Walls of a control cabinet on a mobile station: two sides and a back. Separate trays close top and bottom.

Origin: middle of the front opening, at floor level; x to the rear, z up. The cabinet is 700 wide and 1,275 high. A frame bar runs across behind it at x = 336.
- Front: door with a 12 mm wide seal all round.
- Mounting plate, 620 x 1,060, enters from the front. Its four press-in standoffs (8.7 holes) sit at y ±290, z 168 and 1,202.
- Back, z = 70: M20 glands every 60 from y -200 to 220; M12 at 260.
- Side y = 350, as (x, z): M20 at (244, 1165) and (150, 100); 22.5 mm switch at (150, 1000).
- Side y = -350: M5 at x 44, z 42 and 192.
- Each side wall carries 0.84 kN upward when hoisted.
- Ten a year.

Back, sides and front rims can be one sheet, so no upright corner needs a weld. I take 2 mm DC01, laser-cut with all its holes and folded four times, each at an inside radius of 2 mm.

The depth is 294 mm. That leaves 42 mm to the frame bar.

A rim 25 mm wide turns inward on each side of the opening. It stiffens the free edge and gives the 12 mm seal a seat. The opening between the rims is still 650 mm, so the 620 mm mounting plate goes in with 15 mm to spare on each side.

Hoisting is easy on the walls: 840 N over 294 x 2 mm is 1.4 MPa. The load has to be led in along the whole depth, though, not at a point.

The top and bottom edges are broken by 0.3 mm before powder coating, for the hands and for the coat. The upright free edges of the two front rims, at y ±325, are broken by 0.3 mm too, on both faces of the sheet, before it is folded. Hands pass them whenever someone works inside, and with only the top and bottom broken they would stay sharp over their whole 1,275 mm.

CAD program (CadQuery, mm):

```python
"""Cabinet shell."""

import cadquery as cq

CLEARANCE = {4: 4.5, 5: 5.5, 6: 6.6, 8: 9, 10: 11}  # ISO 273 medium
BUTTON_HOLE = 22.5
GLAND_HOLE = 20.5
STANDOFF_HOLE = 8.7
EARTH_GLAND_HOLE = 12.5  # M12 gland
SHEET_BREAK = 0.3

CAB_D = 294
CAB_H = 1275
CAB_T = 2
CAB_FLANGE = 25
CAB_W = 700
STANDOFF_L = 20
MOUNT_W, MOUNT_H, MOUNT_T, MOUNT_Z = 620, 1060, 2, 685
DUCT_ROWS = (480, 240, 0, -240, -480)
WIRE_Z = 28  # height of the wiring above the mounting plate
FIELD_XS, FIELD_Z = (140, 80, 20, -40, -100, -160, -220, 200, -260), 70  # glands in the back, at y = -x, the last for earth
SIDE_GLANDS = [(CAB_D - STANDOFF_L - MOUNT_T - WIRE_Z, MOUNT_Z + DUCT_ROWS[0]), (150, 100)]  # operator's buttons, mains
MAIN_SWITCH = (150, 1000)
EARTH_X = 44
EARTH_ZS = (42, 192)


def drill(plane, d, spots):
    """Cutters through one thickness of sheet."""
    return plane.pushPoints(spots).circle(d / 2).extrude(CAB_T)


y = CAB_W / 2
lip = y - CAB_FLANGE

# Sheet bent at an inside radius of one thickness
shell = (
    cq.Workplane("XY", origin=(CAB_D / 2, 0, 0))
    .rect(CAB_D, CAB_W)
    .extrude(CAB_H)
    .edges("|Z")
    .fillet(2 * CAB_T)
)
inside = (
    cq.Workplane("XY", origin=(CAB_D / 2, 0, 0))
    .rect(CAB_D - 2 * CAB_T, CAB_W - 2 * CAB_T)
    .extrude(CAB_H)
    .edges("|Z")
    .fillet(CAB_T)
)
front = cq.Workplane("XY").rect(4 * CAB_T, 2 * lip).extrude(CAB_H)
shell = shell.cut(inside).cut(front)

# The rims at both ends, and the upright free edges of the front rims, which hands pass
shell = shell.edges().filter(
    lambda e: abs(e.Center().z - CAB_H / 2) > 1 or abs(abs(e.Center().y) - lip) < 0.01
).chamfer(SHEET_BREAK)

# Holes in the back
back = cq.Workplane("YZ", origin=(CAB_D - CAB_T, 0, 0))
shell = (
    shell.cut(drill(back, GLAND_HOLE, [(-x, FIELD_Z) for x in FIELD_XS[:-1]]))
    .cut(drill(back, EARTH_GLAND_HOLE, [(-FIELD_XS[-1], FIELD_Z)]))
    .cut(
        back.center(0, MOUNT_Z)
        .rarray(MOUNT_W - 40, MOUNT_H - 26, 2, 2)
        .circle(STANDOFF_HOLE / 2)
        .extrude(CAB_T)
    )
)

# Holes in the sides
mains_side = cq.Workplane("XZ", origin=(0, y, 0))
earth_side = cq.Workplane("XZ", origin=(0, CAB_T - y, 0))
shell = (
    shell.cut(drill(mains_side, GLAND_HOLE, SIDE_GLANDS))
    .cut(drill(mains_side, BUTTON_HOLE, [MAIN_SWITCH]))
    .cut(drill(earth_side, CLEARANCE[5], [(EARTH_X, z) for z in EARTH_ZS]))
)

result = shell
```
